- The front and top of a controller box worn on a child's back. It ties the box to the belt.
- Datum: lower front edge of the box, at its middle; x rearward, y sideways, z up along the box's front.
- Belt: its back face leans 11 deg to the box's front, and the gap widens upward. M3 screws come through it square to the belt, entering at y = ±47.5, at x = -4.3, z = 14.4 and x = -12.3, z = 55.7. They stand 4.5 out of the belt.
- Circuit board: 82 x 64, its front face at x = 5.5, its centre at z = 40; holes 74 x 56 apart.
- Leg sockets: M8 panel type, one on each side, at x = 11.5, z = 14, with their seats at y = ±62.
- Power button: M8 with an 11.6 flange, level, at x = 58, y = -10, z = 87.4.
- The whole box is 120 wide, 70 deep and 90 high. Its rear shell, which holds the battery and the stop button, must come off rearward. Both are wired to plugs on the circuit board, with leads that still reach when the shell is 50 off. Its screw posts start at x = 4, at y = ±53.5, z = 32 and 51.
- Load: about 0.4 kg of box, with jolts to 20 N.
- 50 a year.

Leg sockets and power button are wired to the board, so all of them sit on this piece. The rear shell then comes away without disturbing them, once it is drawn back by up to 50 mm and the leads of the battery and the stop button are unplugged from the board.

It is sintered in PA12 with 2 mm walls. Posts at 11 deg, side bosses and an arched top would need a mould with several slides, which 50 pieces a year can't carry.

Four posts of 10 mm diameter fill the wedge between belt and box, from about 4 mm long at the bottom to 13 at the top. A 4 mm rib joins each pair. Their ends hold M3 heat-set inserts, so the belt can be unscrewed repeatedly.

The board stands on four posts. Round bosses carry the sockets 2 mm outside the walls, with blended edges. The button gets a flat seat 12.6 mm wide, sunk in the arched top, because its flange can't seal or sit on a curve.

The part in build123d (millimetres):

```python
"""Box frame."""

import math
from functools import cache
from build123d import *

HIP_Z = 380.6
WEB_T = 1.5
BELT_BACK = 64
RAIL_UP = 76
BELT_Z = HIP_Z + RAIL_UP
INSERT_D, INSERT_L = 4, 4                   # M3 heat-set inserts
BOX_AT, BOX_LEAN = (67, 0, BELT_Z - 31), 11
BOX_W, BOX_D, BOX_H, BOX_R, BOX_WALL = 120, 70, 90, 18, 2
ARCH_R, SHOULDER_R, SHOULDER_ANGLE, RIM_R = 135, 52, 9, 5      # the top's crown, the shoulders that take over from it, and its rounded rim
STRIP_D, INLAY = 9, [(9, 54), (11, 66), (48, 74), (75, 89)]
BOSS_AT, BOSS_D, BOSS_H, BOSS_BLEND = (11.5, 14), 18, 2, 2.3
LAMP_AT = (58, -10)
SHELL_SCREWS = [(y, z) for y in (-53.5, 53.5) for z in (32, 51)]
BOX_SCREWS = [(y, z) for y in (-47.5, 47.5) for z in (-16, 26)]                 # from the belt's middle
MAIN_AT = (5.5, 40)
MAIN_HOLES = (74, 56)
ON_FLOOR = (Align.CENTER, Align.CENTER, Align.MIN)
HANGING = (Align.CENTER, Align.CENTER, Align.MAX)


def polar(radius, angle, centre=(0, 0)):
    return centre[0] + radius * math.cos(math.radians(angle)), centre[1] + radius * math.sin(math.radians(angle))


def block(xs, ys, zs, mode=Mode.ADD):
    """A box between these coordinates, in the part that is being built."""
    with Locations((sum(xs) / 2, sum(ys) / 2, sum(zs) / 2)):
        Box(*(abs(b - a) for a, b in (xs, ys, zs)), mode=mode)


def insert_holes(places, depth):
    """Seats for heat-set inserts, under these locations, with room for the screw's tip."""
    with Locations(*places):
        Cylinder(INSERT_D / 2, INSERT_L, align=HANGING, mode=Mode.SUBTRACT)
        Cylinder(1.7, depth, align=HANGING, mode=Mode.SUBTRACT)


def outline(points, radii=(), plane=Plane.XY):
    """A polygon with some corners rounded: radii lists (index of the corner, radius)."""
    with BuildSketch(plane) as sketch:
        Polygon(*points, align=None)
        for i, radius in radii:
            fillet(sketch.vertices().sort_by_distance((*points[i], 0))[0], radius)
    return sketch.sketch


BOX = Pos(*BOX_AT) * Rot(0, BOX_LEAN, 0)


@cache
def box_skin(inset=0.0):
    """Upright walls with round rear corners, under an arched top whose shoulders meet the sides in a crease."""
    y, back, middle = BOX_W / 2 - inset, BOX_D - inset, (0, BOX_H - ARCH_R)
    centre = polar(ARCH_R - SHOULDER_R, 90 - SHOULDER_ANGLE, middle)
    shoulder = [polar(SHOULDER_R - inset, a, centre) for a in (0, 45, 90 - SHOULDER_ANGLE)]
    with BuildPart() as part:
        extrude(outline([(inset, -y), (back, -y), (back, y), (inset, y)], [(1, BOX_R - inset), (2, BOX_R - inset)], Plane.XY.offset(inset)), BOX_H, dir=(0, 0, 1))
        with BuildSketch(Plane.YZ.offset(-1)):
            with BuildLine():
                for side in (-1, 1):
                    ThreePointArc(*[(side * across, up) for across, up in shoulder])
                ThreePointArc(shoulder[2], (0, BOX_H - inset), (-shoulder[2][0], shoulder[2][1]))
                Polyline(shoulder[0], (shoulder[0][0], -1), (-shoulder[0][0], -1), (-shoulder[0][0], shoulder[0][1]))
            make_face()
        extrude(amount=BOX_D + 2, dir=(1, 0, 0), mode=Mode.INTERSECT)
        rim = [e for e in part.edges() if e.bounding_box().min.Z > BOX_H / 2 and e.center().X > inset + 1
               and (abs(e.center().Y) > y - BOX_R or e.center().X > back - 1)]
        fillet(rim, RIM_R - inset)
    return part.part


def boss_blends():
    """They lead the box's sides up to the sockets' bosses."""
    with Locations(*box_ports()):
        Cone(BOSS_D / 2 + BOSS_BLEND, BOSS_D / 2 + 0.4, BOSS_H, align=HANGING)


def pink_zone(grow):
    """The front strip, the socket bosses and the inlay on top."""
    line = [(STRIP_D + grow, -5), *[(x + grow, z - grow) for x, z in INLAY]]
    with BuildPart() as part:
        extrude(outline([*line, (line[-1][0], 100), (-5, 100), (-5, -5)], [(1, 30), (2, 5 - grow), (3, 60)], Plane.XZ), BOX_W, both=True)
        for side in (-1, 1):
            with BuildSketch(Plane.XZ.offset(side * (BOX_W / 2 - BOX_WALL - 0.5))):
                with Locations((BOSS_AT[0] - 5, BOSS_AT[1])):
                    SlotCenterToCenter(10, BOSS_D + 2 * grow)
            extrude(amount=side * 8)
    return part.part


def box_ports():
    """The leg sockets' seats, left and right; z points outward."""
    return [Plane((BOSS_AT[0], side * (BOX_W / 2 + BOSS_H), BOSS_AT[1]), (1, 0, 0), (0, side, 0)).location for side in (-1, 1)]


def main_holes():
    return [(a * MAIN_HOLES[0] / 2, b * MAIN_HOLES[1] / 2) for a in (-1, 1) for b in (-1, 1)]


MAIN_BOARD = Plane((MAIN_AT[0], 0, MAIN_AT[1]), (0, 1, 0), (1, 0, 0)).location
LAMP_SEAT = Pos(*LAMP_AT, BOX_H - 2.6)

belt = BOX.inverse() * Plane((BELT_BACK + WEB_T, 0, BELT_Z), (0, 1, 0), (1, 0, 0)).location      # on the belt's back: x across, y up
with BuildPart() as wedges:
    with Locations(*[belt * Pos(y, z) for y, z in BOX_SCREWS]):
        Cylinder(5, 30, align=ON_FLOOR)
    low, high = BOX_SCREWS[0][1], BOX_SCREWS[1][1]
    with Locations(*[belt * Pos(y, (low + high) / 2) for y, _ in BOX_SCREWS[::2]]):
        Box(4, high - low, 30, align=ON_FLOOR)
    block((1, 40), (-BOX_W, BOX_W), (-20, BOX_H), Mode.SUBTRACT)
with BuildPart() as room:
    add(box_skin(BOX_WALL))
    with Locations(LAMP_SEAT * Pos(0, 0, -BOX_WALL)):
        Cylinder(8, 10, align=ON_FLOOR, mode=Mode.SUBTRACT)
with BuildPart() as part:
    add(box_skin())
    add(room.part, mode=Mode.SUBTRACT)
    boss_blends()
    add(pink_zone(0), mode=Mode.INTERSECT)
    add(wedges.part)
    insert_holes([belt * Location((y, z, 0), (180, 0, 0)) for y, z in BOX_SCREWS], 5.2)
    with Locations(*box_ports()):
        Cylinder(BOSS_D / 2, BOSS_H + 0.5, align=HANGING)
        Cylinder(4.1, BOSS_H + BOX_WALL + 1, align=HANGING, mode=Mode.SUBTRACT)       # M8 panel socket
    with Locations(*[MAIN_BOARD * Pos(x, y) for x, y in main_holes()]):
        Cylinder(2.8, MAIN_AT[0] - 1, align=HANGING)
    with Locations(*[MAIN_BOARD * Pos(x, y, 0) for x, y in main_holes()]):
        Cylinder(0.85, MAIN_AT[0], align=HANGING, mode=Mode.SUBTRACT)
    with Locations(*[Plane((0, y, z), z_dir=(-1, 0, 0)) for y, z in SHELL_SCREWS]):
        Cylinder(3.5, 4, align=HANGING)
        CounterBoreHole(1.25, 2.5, 2, 5)
    # a level seat for the lamp button, sunk in the arched top
    with Locations(LAMP_SEAT):
        Cylinder(6.3, 8, align=ON_FLOOR, mode=Mode.SUBTRACT)
        Cylinder(4.1, 3, align=HANGING, mode=Mode.SUBTRACT)

result = part.part
```
